A robot thumb needs a gripping surface on its tip. The tip is a printed resin dome, 17.6 mm across at its base and 18.5 mm high. A socket 12.4 mm wide goes 6.4 mm up into it from below; keep at least 1.2 mm of resin around it. You may ask for a recess in the dome.

The thumb closes sideways. Seen along its axis, the contact direction is turned 70 degrees from the end joint's bending plane, and it points 35 degrees up toward the tip's end. The index finger meets it there, and small parts are held between the two. The tip presses with up to 15 N.

Hands and tools may leave traces of oil; otherwise the place is dry and indoors. 100 a year.

Resin alone is smooth and hard, so a small part would slip. I choose NBR because it grips and stands oil.

The pad follows the dome: 1.2 mm thick along the contact direction, 0.8 of it sunk in a recess and 0.4 proud. The recess's edge takes the sideways pull, so the adhesive is not peeled, and the proud part makes sure that rubber touches first. About 1.4 mm of resin stays around the socket at the thinnest place.

In outline it is a drop, 9.8 mm wide low on the dome and 6.4 mm wide near the top, about 15 mm long. The narrow end runs up the dome, where a pinch lands. The pad is domed, so a flat part touches only about 15 mm² of its 110 mm²: 15 N is then some 1 MPa, and presses NBR of 60 Shore A in by about 0.3 mm. The rubber bears that; a part's sharp edge presses harder.

Both faces are doubly curved, so it cannot be cut from sheet. A simple compression mould that opens along the contact direction forms it without undercuts, and suits 100 a year.

The part in CadQuery (millimetres):

```python
"""Thumb pad."""

import math
import cadquery as cq

TIP_LEAN = 1.7
TIP_ROWS = [(0, 1, 0), (0.2, 0.98, 0), (0.42, 0.92, 0.15), (0.62, 0.82, 0.4), (0.8, 0.65, 0.7), (0.92, 0.44, 0.9), (0.98, 0.23, 1), (1, 0.05, 1)]  # shares of length, radius and lean
TIP_PAD_SUNK, TIP_PAD_PROUD = 0.8, 0.4  # 0.8 sunk and 0.4 proud hold for all
THUMB_TIP = dict(radius=8.8, length=18.5, pad=(70, 35, 8))
THUMB_PAD = [(0, 3.4, 4.9), (1.2, 10.4, 3.2)]  # x, z and radius of its two ends; it lies on the side that closes, and runs up the dome


def pad_place(size):
    """The pad's own frame in the tip's; it is moulded and put in along its y."""
    turn, tilt, _ = size["pad"]
    return cq.Location((0, 0, 0), (0, 0, 1), turn) * cq.Location((0, 0, 0), (1, 0, 0), tilt)


def tip_body(size, sink, frame):
    """The dome as it stands in a frame, moved along that frame's y."""
    rows = [
        cq.Wire.makeCircle(r * size["radius"], cq.Vector(0, 0, 0), cq.Vector(0, 0, 1)).moved(
            cq.Location((0, lean * TIP_LEAN, z * size["length"]), (0, 0, 1), 90)
        )
        for z, r, lean in TIP_ROWS
    ]
    dome = cq.Solid.makeLoft(rows)
    return cq.Workplane(obj=dome.moved(cq.Location((0, sink, 0)) * frame.inverse))


def tip_pad_blank(size):
    """All that stands over the pad's seat, in the pad's frame."""
    low, high = THUMB_PAD
    way = math.atan2(high[1] - low[1], high[0] - low[0])
    spread = math.acos((low[2] - high[2]) / math.hypot(high[0] - low[0], high[1] - low[1]))

    def rim(end, angle):
        x, z, r = end
        return (x + r * math.cos(angle), z + r * math.sin(angle))

    start = size["pad"][2]
    return (
        cq.Workplane("XZ", origin=(0, start, 0))
        .moveTo(*rim(low, way - spread))
        .lineTo(*rim(high, way - spread))
        .threePointArc(rim(high, way), rim(high, way + spread))
        .lineTo(*rim(low, way + spread))
        .threePointArc(rim(low, way + math.pi), rim(low, way - spread))
        .close()
        .extrude(start - 16)
        .cut(tip_body(size, -TIP_PAD_SUNK, pad_place(size)))
    )


size = THUMB_TIP

result = tip_pad_blank(size).intersect(tip_body(size, TIP_PAD_PROUD, pad_place(size)))
```
